The operator lays this plate on a 70 x 160 mm aluminium workpiece, whose four edges are then milled in coolant, and three headed pins pull it down. In mm from the centre of the workpiece's top, pins with 6.5 heads on 4.5 stems stand at (-24.5, ±53) and one with a 3.5 head on a 2 mm stem, weak sideways, at (20, 53); their heads' undersides wait at height 13, the front pin pulls with 362 N and the rear two with 181 N each, and the machine reads "clamped" only when the front head comes down to 3 and the rear ones to 5. A bought handle has M4 screws at (0, ±45), a plate that is not fully in place must not read as clamped, the right edge needs pressure although it has only one pin, and 20 plates are made a year.

At 69 x 156 mm the plate stays 0.5 mm inside the long edges and 2 mm inside the short ones, clear of the cutter. It is 5 mm thick, the height at which the rear heads report.

Keyholes let it drop over the heads and slide 10 mm. The eyes are all 7.5 mm and countersunk, so no head hooks when the plate is lifted. The thick stems have 0.2 mm of play in their slots and the thin one 0.7 mm, so the thick ones take the hand's force.

The front head finds a seat 2 mm deep only with the plate home. Elsewhere it stops higher or drops through the eye, and the machine does not start. A ball plunger, screwed in from the left edge, clicks behind the rear thick stem.

Underneath, a 0.3 mm relief leaves a 5 mm land along each long edge, which carries pressure to the right. The front head bears on about 10.7 mm², or 34 MPa. The thin head presses hardest, with 181 N on about 2.56 mm², or 71 MPa, still far below the 500 MPa or so at which 7075-T6 yields. I mill the plate from 7075-T6, harder than common plate, and anodise it against wear.

The part in build123d (millimetres):

```python
"""Clamp plate."""

from build123d import *

PITCH = {3: 0.5, 4: 0.7, 5: 0.8, 6: 1.0, 8: 1.25, 10: 1.5}
LEAD, SMALL_LEAD = 0.5, 0.3  # lead-ins of the eyes and the head's seat; LEAD also chamfers the top edge
FRONT_LIFT_X = -24.5
LIFT_Y = 53
THIN_PIN_X = 20
THICK_STEM = 4.5
THICK_HEAD = 6.5
THIN_STEM = 2
PINS = [(FRONT_LIFT_X, -LIFT_Y), (FRONT_LIFT_X, LIFT_Y), (THIN_PIN_X, LIFT_Y)]
CLAMP_W, CLAMP_T = 69, 5
CLAMP_L, CLAMP_R, CLAMP_SLIDE = 156, 5, 10
LAND_W, CLAMP_RELIEF = 5, 0.3  # it bears on a land along each long edge, so that the pins on the left press the right edge too
EYE_D, EYE_LEAD = THICK_HEAD + 1, 1.25  # all eyes alike, and countersunk so that no head hooks as the plate is lifted
THICK_SLOT, THIN_SLOT = THICK_STEM + 0.2, THIN_STEM + 0.7  # in slots and eyes, the thick stems take the hand's force before the thin one is touched
KEYHOLES = [(*at, slot) for at, slot in zip(PINS, (THICK_SLOT, THICK_SLOT, THIN_SLOT))]
EYES = [(x, y + CLAMP_SLIDE) for x, y in PINS]
HEAD_SEAT_D, HEAD_SEAT = THICK_HEAD + 0.5, 2  # the front head sinks in only with the plate home, and then locks it
PLUNGER_M = 3
PLUNGER_PAST = 0.9
PLUNGER_AT = (PINS[1][0] - THICK_SLOT / 2, PINS[1][1] + PLUNGER_PAST, (CLAMP_T + CLAMP_RELIEF) / 2)
PLUNGER_WALL = CLAMP_W / 2 + PLUNGER_AT[0]
HANDLE_PITCH = 90
HANDLE_M = 4
HANDLE_HOLES = [(0, s * HANDLE_PITCH / 2) for s in (-1, 1)]


def into(point, way):
    """The place of a hole that is drilled at point, along way."""
    return Location(Plane(point, z_dir=-Vector(way)))


def from_top(places, z):
    return Locations([Pos(*p[:2], z) for p in places])


def from_below(places, z=0):
    return Locations([into((*p[:2], z), (0, 0, 1)) for p in places])


def spun(profile):
    """A turned body from its half section, as (radius, z)."""
    with BuildPart() as body:
        with BuildSketch(Plane.XZ):
            Polygon(*profile, align=None)
        revolve(axis=Axis.Z)
    return body.part


def hole(profile):
    add(spun([(0, 0), *profile, (0, profile[-1][1])] if profile[-1][0] else [(0, 0), *profile]), mode=Mode.SUBTRACT)


def seat(d, depth, lead=LEAD):
    hole([(d / 2 + lead, 0), (d / 2, -lead), (d / 2, -depth)] if lead else [(d / 2, 0), (d / 2, -depth)])


UP = (Align.CENTER, Align.CENTER, Align.MIN)

with BuildPart() as plate:
    with BuildSketch():
        RectangleRounded(CLAMP_W, CLAMP_L, CLAMP_R)
        for x, y, slot in KEYHOLES:
            with Locations((x, y + CLAMP_SLIDE / 2)):
                SlotCenterToCenter(CLAMP_SLIDE, slot, rotation=90, mode=Mode.SUBTRACT)
        with Locations(HANDLE_HOLES):
            Circle(HANDLE_M / 2, mode=Mode.SUBTRACT)
    extrude(amount=CLAMP_T)
    chamfer(plate.faces().sort_by(Axis.Z)[-1].outer_wire().edges(), LEAD)
    Box(CLAMP_W - 2 * LAND_W, CLAMP_L, CLAMP_RELIEF, align=UP, mode=Mode.SUBTRACT)
    with from_top(EYES, CLAMP_T):
        seat(EYE_D, CLAMP_T, EYE_LEAD)
    with from_below(EYES, CLAMP_RELIEF):
        seat(EYE_D, 2 * LEAD)
    with from_top(PINS[:1], CLAMP_T):
        seat(HEAD_SEAT_D, HEAD_SEAT, SMALL_LEAD)
    with Locations(into((-CLAMP_W / 2, *PLUNGER_AT[1:]), (1, 0, 0))):
        seat(PLUNGER_M, PLUNGER_WALL + PITCH[PLUNGER_M], 0)

result = plate.part
```
